This is the body of an open-centre steering valve. The spool's axis is Z, with zero on the mounting flange; the body lies on the negative side.

- Adapter: two M8 threads at X = ±30; spacer 29 mm round, entering 2 mm
- Spring and 20 mm washers between the spacer and a shoulder at -20
- Spool 15.98 mm: middle land from -54 to -51, end lands from -41.5 up and -63.5 down; moves 1.5 mm each way, 1.1 mm open at every edge at rest
- Return oil on the outer side of both end edges
- Hose ports facing -Y at Y = -34: supply 11/16-18 at Z = -52.5, return 5/8-18 at -30.5
- Line ports 3/8-24, facing -Z at Z = -75, X = ±13, Y = -22
- Dust cap pressed into the end at -83, 19.05 mm round
- O-ring of 2 mm cord round the spool at -73; a second one sits in the spool's own groove at -24, moves with it and enters the bore from the flange's side
- 83 bar, 100 °C
- 4,000 a year, at low cost

Cast iron suits this: it casts the block with its flange, machines cleanly and gives a good honed bore. The casting is parted on the spool's axis, with the port block on one side and a rib on the other.

The 16 mm bore gets three oil grooves, 21 mm across. The supply groove is 5.2 mm wide, which opens 1.1 mm past each side of the middle land. The two return grooves begin 9.9 mm either side of its centre.

Cored passages would cost cores and cleaning, so every passage is a straight drilling. Each line port has one 4 mm hole along the body and one across into the bore. The two return grooves are joined by a hole through the rib, 16.5 mm from the axis, with 4 mm of iron between it and the supply groove. Four drilled mouths are left over and take 5 mm expander plugs.

The flange has 9 mm holes with spot-faced seats for M8 bolts.

The model, in CadQuery:

```python
"""Valve housing."""

from math import radians, sqrt, tan
import cadquery as cq

DRAFT = 1.5
SAND_STOCK = 2.5
BLEND = 2
LINE_THREAD = 9.5, 25.4 / 24  # 3/8-24 UNF, SAE J512 inverted flare for 3/16 inch tube
SUPPLY_THREAD = 17.45, 25.4 / 18  # 11/16-18 UNS inverted flare hose port
RETURN_THREAD = 15.9, 25.4 / 18  # 5/8-18 UNF inverted flare hose port
LINE_SEAT = (5.5, 3.5, 3, 7, 3.6, 0.5)
HOSE_SEAT = (8, 5, 5.5, 13, 7, 1.5)
PORT_DEPTH, PORT_TAPPED, HOSE_DEPTH, HOSE_TAPPED = 10, 8, 15, 11
BOLT_X = 30
FLANGE_R = 20
BOLT_EAR_R = 7.5
HOUSING_FLANGE = 14
BOLT_HOLE, BOLT_SEAT = 9, 16
BLOCK_W, BLOCK_Y, BLOCK_Z, RIB_X, NECK_D, NOSE_D, HOUSING_L = 44, (-34, 23), (-75, -21.5), (-20, 9), 34, 26, 83
CAP_BORE = 19
CAP_SEAT_L = 4
SPACER_D = 29
SPACER_L = 4
CHAMBER_D = 21
CHAMBER_Z = -20
LEAD_IN = 0.6
SPOOL_D = 16
SUPPLY_Z, MID_LAND, END_LAND, UNDERLAP, GALLERY_D = -52.5, 1.5, 11, 1.1, 21
RETURN_Z, BYPASS_Z, BYPASS_Y = SUPPLY_Z + 22, SUPPLY_Z - 14.5, 16.5
RING_W, RING_DEPTH = 2.7, 1.7  # groove for O-rings of 2 mm cord
NOSE_RING_Z = SUPPLY_Z - 20.5
WORK_PORTS = [(13, -22), (-13, -22)]  # blind end, rod end
WORK_Z = [SUPPLY_Z + side * (MID_LAND + END_LAND) / 2 for side in (1, -1)]
OIL_HOLE = 4
HOSE_HOLE = 5
OIL_PLUG_D = 5
OIL_PLUG_DEPTH = 6
OIL_PLUG_R = 34.5
GALLERIES = [(SUPPLY_Z - MID_LAND - UNDERLAP, SUPPLY_Z + MID_LAND + UNDERLAP),
             (SUPPLY_Z + END_LAND - UNDERLAP, RETURN_Z + 2.8), (BYPASS_Z - 2.5, SUPPLY_Z - END_LAND + UNDERLAP)]


def outline(*corners):
    """A polygon; a third number rounds that corner."""
    sketch = cq.Sketch().polygon([c[:2] for c in (*corners, corners[0])])
    for x, y, radius in (c for c in corners if len(c) == 3):
        sketch = sketch.vertices(cq.selectors.NearestToPointSelector((x, y, 0))).fillet(radius).reset()
    return sketch


def rod(d, start, way, length):
    return cq.Solid.makeCylinder(d / 2, length, cq.Vector(start), cq.Vector(way))


def drilled(d, start, way, depth, angle=140):
    """A blind hole with the drill's point."""
    point = cq.Solid.makeCone(d / 2, 0, d / 2 / tan(radians(angle / 2)), start + way * depth, way)
    return rod(d, start, way, depth).fuse(point)


def core_d(thread):
    """The tap drill."""
    return round((thread[0] - thread[1]) * 20) / 20


def flare_port(thread, tapped, depth, seat, mouth, way):
    """The thread, and under it the hole that a brass seat is pressed into."""
    steps = (thread[0], tapped), (core_d(thread), depth), (seat[0], depth + seat[1] + 1)
    first, *others = [rod(d, cq.Vector(mouth) - cq.Vector(way) * 2, way, length + 2) for d, length in steps]
    return first.fuse(*others).clean()


def line_port(mouth, way):
    return flare_port(LINE_THREAD, PORT_TAPPED, PORT_DEPTH, LINE_SEAT, mouth, way)


def slab(z0, z1, reach=60):
    """The room between two stations, with draft from the parting Y = 0."""
    lean = reach * tan(radians(DRAFT))
    side = [(0, z0), (reach, z0 + lean), (reach, z1 - lean), (0, z1), (-reach, z1 - lean), (-reach, z0 + lean)]
    return cq.Workplane("YZ").polyline(side).close().extrude(reach, both=True)


def flange(z0, z1):
    """The two-bolt flange of adapter and housing."""
    reach = BOLT_X * FLANGE_R / (FLANGE_R - BOLT_EAR_R)
    rise = FLANGE_R / sqrt(1 - (FLANGE_R / reach) ** 2)
    plate = outline((reach, 0, BOLT_EAR_R), (0, rise, FLANGE_R), (-reach, 0, BOLT_EAR_R), (0, -rise, FLANGE_R))
    return cq.Workplane("XY", origin=(0, 0, z0)).placeSketch(plate).extrude(z1 - z0).intersect(slab(z0, z1))


def neck(d, foot, end):
    """A barrel that blends into its flange."""
    section = outline((0, 0), (FLANGE_R - 0.5, 0), (FLANGE_R - 0.5, foot), (d / 2, foot, BLEND), (d / 2, end), (0, end))
    return cq.Workplane("XZ").placeSketch(section).revolve(360, (0, 0, 0), (0, 1, 0))


def housing_casting():
    """Parted on Y = 0: the port block lies on one side, the rib of the return gallery on the other."""
    z0, z1, w, step = BLOCK_Z[0] - 0.5, BLOCK_Z[1] + 0.5, BLOCK_W / 2, RETURN_Z - 7
    ports = outline((-w, z0, 4), (w, z0, 4), (w, step - 2, 4), (13, step + 2, 4), (13, z1 + 3, 4), (-13, z1 + 3, 4), (-13, step + 2, 4), (-w, step - 2, 4))
    rib = outline((RIB_X[0], z0, 6), (RIB_X[1], z0, 6), (RIB_X[1], z1, 6), (RIB_X[0], z1, 6))

    block = cq.Workplane("XZ").placeSketch(ports).extrude(-BLOCK_Y[0], taper=1)
    for way in (cq.Vector(*port).normalized() for port in WORK_PORTS):
        corner = cq.Workplane(cq.Plane(way * OIL_PLUG_R, (0, 0, 1), way)).rect(200, 200).extrude(50)
        block = block.cut(corner)

    gallery = (
        cq.Workplane("XZ").placeSketch(rib).extrude(BLOCK_Y[1], taper=1)
        .faces("<Y").edges().fillet(4)
        .mirror("XZ")
    )

    return (
        cq.Workplane("XY").circle(NOSE_D / 2).extrude(-HOUSING_L - SAND_STOCK)
        .union(neck(NECK_D, -HOUSING_FLANGE - 1.3, BLOCK_Z[0] + 3))
        .union(flange(-HOUSING_FLANGE - 2, SAND_STOCK))
        .union(block)
        .union(gallery)
    )


def housing_drillings():
    """Diameter, mouth, way and depth of the oil passages; the last four are closed by expander plugs."""
    up, back = cq.Vector(0, 0, 1), cq.Vector(0, 1, 0)
    ports = [(cq.Vector(*port, BLOCK_Z[0]), up, z + 1 - BLOCK_Z[0]) for port, z in zip(WORK_PORTS, WORK_Z)]
    hoses = [(cq.Vector(0, BLOCK_Y[0], z), back, y - BLOCK_Y[0]) for z, y in ((SUPPLY_Z, -6), (RETURN_Z, BYPASS_Y + 0.5))]
    across = []
    for port, z in zip(WORK_PORTS, WORK_Z):
        out = cq.Vector(*port).normalized()
        across.append((out * OIL_PLUG_R + cq.Vector(0, 0, z), out * -1, OIL_PLUG_R - 5))
    bypass = [(cq.Vector(0, BLOCK_Y[0], BYPASS_Z), back, BYPASS_Y + 1 - BLOCK_Y[0]),
              (cq.Vector(0, BYPASS_Y, BLOCK_Z[0]), up, RETURN_Z + 1 - BLOCK_Z[0])]
    return [(HOSE_HOLE, *hole) for hole in hoses] + [(OIL_HOLE, *hole) for hole in ports + across + bypass]


def tools(shapes):
    """Several cutters, taken to the part in one step."""
    return cq.Workplane("XY").newObject(shapes)


# The machined ends and the stepped bore
turned = (
    cq.Workplane("XZ")
    .polyline([
        (SPACER_D / 2, 0), (45, 0), (45, -HOUSING_L), (CAP_BORE / 2, -HOUSING_L),
        (CAP_BORE / 2, CAP_SEAT_L + 1 - HOUSING_L), (SPOOL_D / 2, CAP_SEAT_L + 1 - HOUSING_L),
        (SPOOL_D / 2, CHAMBER_Z - LEAD_IN), (SPOOL_D / 2 + LEAD_IN, CHAMBER_Z),
        (CHAMBER_D / 2, CHAMBER_Z), (CHAMBER_D / 2, -SPACER_L / 2), (SPACER_D / 2, -SPACER_L / 2),
    ])
    .close()
    .revolve(360, (0, 0, 0), (0, 1, 0))
)

housing = (
    housing_casting()
    .intersect(turned)
    .cut(tools([rod(GALLERY_D, (0, 0, z0), (0, 0, 1), z1 - z0) for z0, z1 in GALLERIES]))
    .cut(tools([rod(SPOOL_D + 2 * RING_DEPTH, (0, 0, NOSE_RING_Z - RING_W / 2), (0, 0, 1), RING_W)]))
)
for x in (BOLT_X, -BOLT_X):
    housing = housing.cut(tools([rod(BOLT_HOLE, (x, 0, 0), (0, 0, -1), 20), rod(BOLT_SEAT, (x, 0, -HOUSING_FLANGE), (0, 0, -1), 3)]))

# The long bypass hole has its seam turned clear of the holes that cross it
*crossing, (long_d, long_mouth, long_way, long_depth) = housing_drillings()
long_hole = drilled(long_d, long_mouth - long_way * 2, long_way, long_depth + 2, 118).rotate(long_mouth, long_mouth + long_way, -45)

housing = (
    housing
    .cut(tools([line_port((*port, BLOCK_Z[0]), (0, 0, 1)) for port in WORK_PORTS]))
    .cut(tools([flare_port(thread, HOSE_TAPPED, HOSE_DEPTH, HOSE_SEAT, (0, BLOCK_Y[0], z), (0, 1, 0))
                for thread, z in ((SUPPLY_THREAD, SUPPLY_Z), (RETURN_THREAD, RETURN_Z))]))
    .cut(tools([long_hole]))
    .cut(tools([drilled(d, mouth - way * 2, way, depth + 2, 118) for d, mouth, way, depth in crossing]))
    .cut(tools([drilled(OIL_PLUG_D, mouth - way * 2, way, OIL_PLUG_DEPTH + 2, 118) for _, mouth, way, _ in housing_drillings()[-4:]]))
)

result = housing
```
